This is the chassis of a 5.7 N drawing robot, 50,000 a year. Heights are from the paper, positions from the marker's axis: its underside is at 3 mm, an upper shell meets it at 35 mm, and brick pins enter its sides 51.9 mm out on an 8 mm grid. The pins are 4.76 mm across and click in behind a hole 7 mm deep. It carries two gear drives whose feet rest at 16.5 mm, a servo bracket at 10.6 mm, a circuit board at 17 mm and a 42 × 30 × 8 mm cell that loads from below. A 66 × 32.6 mm door, held by a tongue and an M2 screw, closes the floor under the cell. Two skids plug into the floor, 38 mm ahead of the marker's axis and 47.4 mm behind it, and four screws from below hold the upper shell. The board's USB-C plug and its switch's lever pass through the back wall. The servo turns a cam, whose screw head comes within 8 mm of the marker's axis at 32 mm. The wheels, 36.7 mm across and 6 mm wide, turn 36 mm to each side on axles at 18 mm. A marker sleeve slides upright in the middle; raised, its end is at 18 mm and it measures 13.7 mm across at 35.5 mm, tapering 0.6 degrees a side downward, and it drops by 5.4 mm.

One piece must hold drives, marker and cell in line, so I mould it in ABS, with 2 mm walls, a 1.6 mm floor and 0.6 degrees of draft.

- **Pins:** 46 pin holes run through posts along the walls. The posts give the 7 mm depth without thick walls, and the pins' lips spring out behind them, into the open room or into windows.
- **Drives and bracket:** each stands on screw bosses and on two 1.9 mm pegs. The pegs set the position, so the screws only clamp.
- **Marker:** a tube guides the sleeve from 12.3 to 35.5 mm. It tapers with the sleeve and leaves 0.18 mm a side when the sleeve is raised. A ledge lies 0.3 mm below the sleeve's lowest position.
- **Wheels:** slots of 7.2 × 26.8 mm leave 0.6 mm at each side of the wheel.
- **Cell:** a roofed bay of 43 × 31.2 mm opens downward, beside a well for its plug.

Slides form the side holes and the ports in the back wall.

The model, in FreeCAD:

```python
"""Lower shell."""

import math
import FreeCAD as App
import Part
from FreeCAD import Vector

PITCH = 8
PLAY = 0.1  # off each side of a piece
HALF = PITCH / 2 - PLAY
HOLE_D = 4.8
HOLE_LAND = 3
SINK_D, SINK_H = 6.2, 0.8
LIP_DEPTH, LIP_ROOM, LIP_ROOM_W = 2 * HALF - SINK_H, 1.1, 5.6  # where a hole has no far counterbore, the lips spring out into a window
DRAFT = 0.6
LEAN = math.tan(math.radians(DRAFT))
LEAD_IN = 0.3
BASE_HALF = 52 - PLAY
BASE_BOTTOM = 3
BASE_TOP = 35
SKIN = 1.6
FLOOR_Z = BASE_BOTTOM + SKIN
PILOT_D = 1.6
CLEAR_D = 2.3
BOSS_D = 4.3
DOWEL_D = 1.9
WHEEL_D = 36
TRACK = 72
AXLE_Z = WHEEL_D / 2
CASE_X = 19
CASE_FEET, CASE_FOOT_T = [(4.3, -4), (14.2, 7.5), (-37.6, 7.5)], 3  # along the case, and out from the motor's face
CASE_DOWELS = [(-37.6, 3.3), (7.7, -4)]
SKID_Y = (-38, 47.4)
SKID_PEG = 4
SKID_PEG_L = 5
SLEEVE_R = 6.9
SLEEVE_BOTTOM = 18
FLANGE_T = 1.6
GUIDE_PLAY = 0.18
LOW_GUIDE_TOP = 35.5
SERVO_Y = -24.8
SERVO_Z = 32
CAM_R = 7
CAM_THROW = 2.7
FLANGE_Z = SERVO_Z + CAM_THROW + CAM_R
PEN_STROKE = 2 * CAM_THROW
BRACKET_HALF = 8.5
BRACKET_SCREWS = [(-9.4, -12.5), (9.4, -12.5)]
BRACKET_FOOT_Z, BRACKET_FOOT_T, BRACKET_DOWELS = 10.6, 2.4, [(-5.4, -12.5), (5.4, -12.5)]
CELL_L, CELL_W, CELL_T, CELL_Y, TAPE_T, SWELL = 42, 30, 8, 27.4, 0.5, 0.7  # pouch cell 803040
CELL_TOP = FLOOR_Z + SWELL + CELL_T + TAPE_T
PLUG_WELL = (CELL_L / 2 - 1, 33.4, 20, 41)  # beside the cell, open up to its socket
DOOR_X, DOOR_W, DOOR_CORNER, DOOR_SCREW_X, DOOR_PAD_D, DOOR_PAD_H = (-31, 35), 32.6, 8, -27.2, 6.4, 1.4
TONGUE_Y = (28.4, 38.4)
TONGUE_L = 2.5
KEEPER_D, KEEPER_T, INSERT_D, INSERT_L = 4, 0.5, 3, 4
INSERT_Z = FLOOR_Z + DOOR_PAD_H + KEEPER_T + PLAY
VENTS = (-31, -26, -21)
VENT_X = (10, 18)
VENT_W = 1.6
BOARD_Z = 17
BOARD_T = 1.6
BOARD_SCREWS = [(-36.5, 24), (36.5, 24), (-23.5, 46.2), (23.5, 46.2)]
USB_X = -11
SWITCH_X = 11
SHELL_SCREWS, SPIGOT_H = [(x, y) for x in (-39.2, 39.2) for y in (-46.6, 46.6)], 1
BASE_COLUMN_Z = (7, 15, 23, 31)
BASE_RAIL_Y = (-40, -24, -16, 16, 24, 40)
RECESS_HALF, RECESS_Z = 43, (11.5, 27)
BUMPER_X = 32
X, Y, Z = Vector(1, 0, 0), Vector(0, 1, 0), Vector(0, 0, 1)


def facing(at, way):
    """A place whose z points the given way."""
    return App.Placement(Vector(*at), App.Rotation(Z, way))


def outline(points, z, radius, grow):
    """The wire round a convex polygon at height z: its corners are rounded, then it grows by an offset. The points go counterclockwise."""
    corners = []
    for before, at, after in zip(points[-1:] + points[:-1], points, points[1:] + points[:1]):
        n0, n1 = (at - before).normalize().cross(Z), (after - at).normalize().cross(Z)
        diagonal = (n0 + n1) * (1 / (1 + n0.dot(n1)))
        if radius:
            start = math.degrees(math.atan2(n0.y, n0.x))
            end = start + math.degrees(n0.getAngle(n1))
            corners.append(Part.makeCircle(radius + grow, at - diagonal * radius + Z * z, Z, start, end))
        else:
            corners.append(at + diagonal * grow + Z * z)
    if not radius:
        return Part.makePolygon(corners + corners[:1])
    sides = [Part.makeLine(a.Vertexes[-1].Point, b.Vertexes[0].Point) for a, b in zip(corners, corners[1:] + corners[:1])]
    return Part.Wire([edge for pair in zip(corners, sides) for edge in pair])


def drawn(points, z0, z1, radius=0, grow=0, lean=LEAN):
    """A level outline, extruded along z, with draft on every side."""
    return Part.makeLoft([outline(points, z0, radius, grow), outline(points, z1, radius, grow - abs(z1 - z0) * lean)], True, True)


def block(x0, x1, y0, y1, z0, z1, radius=0, lean=LEAN):
    """A block with these sides at z0, which narrows toward z1."""
    return drawn([Vector(x0, y0, 0), Vector(x1, y0, 0), Vector(x1, y1, 0), Vector(x0, y1, 0)], z0, z1, radius, lean=lean)


def turned(profile):
    """A round body about z, from (radius, z) points."""
    points = [Vector(r, 0, z) for r, z in profile]
    return Part.Face(Part.makePolygon(points + points[:1])).revolve(Vector(0, 0, 0), Z, 360)


def peg(d, z0, z1):
    """A drafted round of diameter d at z0, which narrows toward z1."""
    return turned([(0, z0), (d / 2, z0), (d / 2 - abs(z1 - z0) * LEAN, z1), (0, z1)])


def blind_hole(depth=LIP_DEPTH + PLAY, out=1):
    """A counterbored pin hole that goes down from z = 0; it is drafted but for the land at its end."""
    r, s, land = HOLE_D / 2, SINK_D / 2, max(depth - HOLE_LAND, SINK_H + 0.2)
    return turned([(0, out), (s, out), (s, -SINK_H), (r + (land - SINK_H) * LEAN, -SINK_H), (r, -land), (r, -depth), (0, -depth)])


def pilot(depth):
    """For a thread-forming screw, down from z = 0, with a lead-in."""
    r = PILOT_D / 2
    return turned([(0, 0.1), (r + 0.35, 0.1), (r + 0.03, -0.25), (r + 0.03 - depth * LEAN, -depth), (0, -depth)])


def lip_room(hole, out, reach):
    """Behind the pin hole whose mouth is at this place: room for the lips. It opens the given way, along which the mould draws it."""
    way = hole.Rotation.multVec(Z)
    across = App.Placement(hole.Base - way * (LIP_DEPTH + LIP_ROOM / 2), App.Rotation(way, out.cross(way), out, "ZXY"))
    x, r = LIP_ROOM / 2, LIP_ROOM_W / 2
    room = block(-x, x, -r, r, 0, reach, lean=-LEAN)
    arc = Part.Arc(Vector(-x, -r, 0), Vector(-x, 0, -r), Vector(-x, r, 0)).toShape()
    half_round = Part.Face(Part.Wire([arc, Part.makeLine(Vector(-x, r, 0), Vector(-x, -r, 0))])).extrude(X * LIP_ROOM)
    return room.fuse(half_round).removeSplitter().transformed(across.toMatrix())


def base_holes():
    """The places of the pin holes in the lower shell; each one's z points outward."""
    places = []
    for s in (1, -1):
        side = [(y, z) for y in (-48, 48) for z in BASE_COLUMN_Z] + [(y, BASE_COLUMN_Z[-1]) for y in BASE_RAIL_Y] + [(y, BASE_COLUMN_Z[0]) for y in (-32, 32)]
        places += [facing((s * BASE_HALF, y, z), X * s) for y, z in side]
        places += [facing((x, s * BASE_HALF, z), Y * s) for x in (-BUMPER_X, BUMPER_X) for z in BASE_COLUMN_Z[s > 0:]]
    return places


def base_windows(end):
    """Room for the lips behind the corner columns' holes; it opens through the front or back wall."""
    return [lip_room(facing((s * BASE_HALF, end * 48, z), X * s), Y * end, PITCH / 2 + 1) for s in (1, -1) for z in BASE_COLUMN_Z]


def base_recess(side):
    """The sunk panel in a side wall."""
    panel = block(-RECESS_HALF, RECESS_HALF, *RECESS_Z, BASE_HALF + 1, BASE_HALF - 0.65)
    return panel.transformed(App.Placement(Vector(0, 0, 0), App.Rotation(Y * side, Z, X * side, "ZXY")).toMatrix())


def base_ports():
    """Openings in the back wall for a USB-C plug (12.35 x 6.5 over its moulding) and for the switch's lever."""
    top = BOARD_Z + BOARD_T
    return [block(x - w / 2, x + w / 2, -z - h / 2, -z + h / 2, BASE_HALF + 1, BASE_HALF - 2.3, radius=1).rotated(Vector(0, 0, 0), X, -90) for x, z, w, h in ((USB_X, top + 1.6, 13, 7.2), (SWITCH_X, top + 2.2, 5.4, 2.8))]


def sleeve_radius(z):
    """The pen sleeve is drafted both ways from its flange."""
    return SLEEVE_R - LEAN * max(FLANGE_Z - z, z - FLANGE_Z - FLANGE_T, 0)


CASE_FOOT_PLACES, CASE_DOWEL_PLACES = ([(s * (CASE_X + out), y) for s in (1, -1) for y, out in places] for places in (CASE_FEET, CASE_DOWELS))
SKID_TOP, SHELL_SCREW_Z = BASE_BOTTOM + SKID_PEG_L, BASE_TOP - SPIGOT_H - SKIN
SLEEVE_STOP_Z = SLEEVE_BOTTOM - PEN_STROKE - 0.3


def boss(x, y, top, depth=5.4, foot=FLOOR_Z):
    """A screw boss that stands up from a floor, with a pilot hole of the given depth in its top."""
    body = peg(BOSS_D + 2 * LEAN * (top - foot), foot - 0.1, top)
    return body.cut(pilot(depth).translated(Z * top)).translated(Vector(x, y, 0))


def dowel(length):
    """A locating peg with a lead-in, from z = 0 up."""
    r = DOWEL_D / 2
    return turned([(0, -0.1), (r, -0.1), (r, length - 2 * LEAD_IN), (r - LEAD_IN, length), (0, length)])


def door_plan(grow, z0, z1):
    """One corner is cut off, clear of the wheel."""
    (x0, x1), y0, y1 = DOOR_X, CELL_Y - DOOR_W / 2, CELL_Y + DOOR_W / 2
    points = [Vector(x0, y0, 0), Vector(x1 - DOOR_CORNER, y0, 0), Vector(x1, y0 + DOOR_CORNER, 0), Vector(x1, y1, 0), Vector(x0, y1, 0)]
    return drawn(points, z0, z1, radius=1.4, grow=grow)


def plug_well():
    return block(*PLUG_WELL, FLOOR_Z - 0.1, CELL_TOP, radius=1)


def shell_screw_well():
    """A well from below for the screw and its driver, and a seat that locates the upper shell's boss."""
    seat, floor = BOSS_D / 2 + PLAY, BASE_TOP - SPIGOT_H
    return turned([(0, BASE_BOTTOM), (2.7, BASE_BOTTOM), (2.35, SHELL_SCREW_Z), (CLEAR_D / 2, SHELL_SCREW_Z), (CLEAR_D / 2, floor), (seat, floor), (seat + LEAD_IN, BASE_TOP), (0, BASE_TOP)])


def skid_peg(grow, z0, z1):
    """Square, so that the skid doesn't turn with its screw."""
    half = SKID_PEG / 2 + grow
    return block(-half, half, -half, half, z0, z1, radius=1 + grow)


def span(a, b, s):
    return sorted((s * a, s * b))


def bay(long, wide, z0, z1, radius):
    return block(-long / 2, long / 2, CELL_Y - wide / 2, CELL_Y + wide / 2, z0, z1, radius)


SERVO_EAR_T = 2.5

h, inner, post, corner, foot = BASE_HALF, BASE_HALF - 2, BASE_HALF - LIP_DEPTH, BASE_HALF - PITCH - 1.8, FLOOR_Z - 0.1
bore, case_seat, (well_x0, well_x1, well_y0, well_y1) = sleeve_radius(LOW_GUIDE_TOP) + GUIDE_PLAY, AXLE_Z - CASE_FOOT_T / 2, PLUG_WELL
posts = [(post, h + 1, 36, h + 1, BASE_TOP + 1), (post, h + 1, 12, 28, BASE_TOP + 1), (post + 0.2, h + 1, 27, 37, 11), (BUMPER_X - 4, post + 1, post, h + 1, BASE_TOP + 1)]  # the pin holes go through them
posts += [(BUMPER_X + 3.2, h + 1, corner + 0.8, h + 1, BASE_TOP + 1)]  # for the screw wells

room = block(-inner, inner, -inner, inner, BASE_TOP, FLOOR_Z, radius=1)
room = room.makeFillet(0.6, [e for e in room.Edges if abs(e.CenterOfMass.z - FLOOR_Z) < 0.01])
room = room.cut([block(*span(x0, x1, sx), *span(y0, y1, sy), foot, top) for x0, x1, y0, y1, top in posts for sx in (1, -1) for sy in (1, -1)])
room = room.cut([bay(CELL_L + 4, CELL_W + 4, foot, CELL_TOP + 1.4, 1.5), door_plan(1.4, foot, foot + 1.5)])  # over the cell and its door
room = room.cut(block(well_x0, well_x1 + 1.6, well_y0 - 1.4, well_y1 + 1.4, foot, CELL_TOP - 0.2, radius=2)).removeSplitter()

part = block(-h, h, -h, h, BASE_TOP, BASE_BOTTOM, radius=1.5)
part = part.makeFillet(0.6, [e for e in part.Edges if abs(e.CenterOfMass.z - BASE_BOTTOM) < 0.01])
part = part.cut(room)

bosses = []
for places, top, length in ((CASE_DOWEL_PLACES, case_seat, CASE_FOOT_T), (BRACKET_DOWELS, BRACKET_FOOT_Z, BRACKET_FOOT_T)):
    for x, y in places:
        bosses += [peg(BOSS_D + 2 * LEAN * (top - foot), foot, top).translated(Vector(x, y, 0)), dowel(length).translated(Vector(x, y, top))]
bosses += [boss(x, y, case_seat, 9) for x, y in CASE_FOOT_PLACES] + [boss(x, y, BRACKET_FOOT_Z, 6.1) for x, y in BRACKET_SCREWS] + [boss(x, y, BOARD_Z, 9) for x, y in BOARD_SCREWS]
part = part.multiFuse(bosses).removeSplitter()

rib = block(1 - BRACKET_HALF, BRACKET_HALF - 1, SERVO_Y + SERVO_EAR_T + 0.4, SERVO_Y + SERVO_EAR_T + 1.8, foot, BRACKET_FOOT_Z)  # under the servo's bracket
seats = [peg(d, FLOOR_Z + 1, top).translated(Vector(DOOR_SCREW_X, CELL_Y, 0)) for d, top in ((DOOR_PAD_D + 3.2, INSERT_Z + 1), (2 * INSERT_D + 0.2, INSERT_Z + INSERT_L + 2))]
seats += [skid_peg(1.6, foot, SKID_TOP + 1.4).translated(Y * y) for y in SKID_Y]
ties = [block(x - 0.8, x + 0.8, y + 1.5, inner + 0.2, foot, BOARD_Z - 0.5) for x, y in BOARD_SCREWS[2:]]  # from the rear bosses to the wall, and to the cell's bay
ties += [block(*span(CELL_L / 2, abs(x) + 0.8, x / abs(x)), y - 4.7, y - 1.2, foot, CELL_TOP + 1.3) for x, y in BOARD_SCREWS[2:]]
part = part.multiFuse([rib, *ties, *seats, peg(2 * bore + 3.2, foot, LOW_GUIDE_TOP)]).removeSplitter()

guide = turned([(0, LOW_GUIDE_TOP), (bore + LEAD_IN, LOW_GUIDE_TOP), (bore, LOW_GUIDE_TOP - LEAD_IN), (bore - (LOW_GUIDE_TOP - SLEEVE_STOP_Z) * LEAN, SLEEVE_STOP_Z), (5.2, SLEEVE_STOP_Z), (5.2, SLEEVE_STOP_Z - SKIN), (bore - 0.1, SLEEVE_STOP_Z - SKIN), (bore, BASE_BOTTOM), (0, BASE_BOTTOM)])  # for the pen, with its ledge
notch = block(-2.6, 2.6, -bore - 2.5, 0, LOW_GUIDE_TOP, SERVO_Z - 2.6)  # for the head of the cam's screw
slots = [block(*span(TRACK / 2 - 3.6, TRACK / 2 + 3.6, s), -13.4, 13.4, BASE_BOTTOM, FLOOR_Z + 0.01, radius=1) for s in (1, -1)]  # for the wheels
coring = [block(*span(post + 1.6, inner - 0.1, sx), *span(y0, y1, sy), BASE_BOTTOM, BASE_COLUMN_Z[-1] - 4) for y0, y1 in ((13.4, 26.6), (37.4, 43.6)) for sx in (1, -1) for sy in (1, -1)]
coring += [block(*span(BUMPER_X - 2.4, BUMPER_X + 2.8, s), post + 1.6, inner - 0.1, BASE_BOTTOM, BASE_COLUMN_Z[1] - 4) for s in (1, -1)]
vents = [block(*span(*VENT_X, s), y - VENT_W / 2, y + VENT_W / 2, BASE_BOTTOM, FLOOR_Z + 0.01, radius=0.6) for s in (1, -1) for y in VENTS]
sockets = [tool.translated(Y * y) for y in SKID_Y for tool in (skid_peg(PLAY, BASE_BOTTOM, SKID_TOP), peg(CLEAR_D + PLAY, SKID_TOP + 2, SKID_TOP - 1))]
part = part.cut([guide, notch, *slots, *vents, *coring, *sockets, *[shell_screw_well().translated(Vector(x, y, 0)) for x, y in SHELL_SCREWS]])

catch = block(well_x1 - 1, DOOR_X[1] + TONGUE_L + 0.5, TONGUE_Y[0] - 0.3, TONGUE_Y[1] + 0.3, CELL_TOP, FLOOR_Z)  # the door's tongue lies on the floor here
part = part.cut([door_plan(0.15, BASE_BOTTOM, BASE_BOTTOM + SKIN), bay(CELL_L + 1, CELL_W + 1.2, foot, CELL_TOP, 0.6), plug_well(), catch])
door_screw = [peg(DOOR_PAD_D + 0.5, foot, FLOOR_Z + DOOR_PAD_H), peg(KEEPER_D + 0.6, foot, INSERT_Z), Part.makeCylinder(INSERT_D / 2 - 0.02, INSERT_Z + INSERT_L + 0.6)]
part = part.cut([tool.translated(Vector(DOOR_SCREW_X, CELL_Y, 0)) for tool in door_screw])

dents = [lip_room(place, Z, HALF) for place in base_holes() if place.Base.z < PITCH and min(abs(place.Base.x), abs(place.Base.y)) < 40]  # in the floor, behind the lowest holes
pin_hole = blind_hole()
holes = [pin_hole.transformed(place.toMatrix()) for place in base_holes()]
part = part.cut([*holes, *dents, *base_windows(1), *base_windows(-1), base_recess(1), base_recess(-1), *base_ports()])

result = part.removeSplitter()
Part.show(result)
```
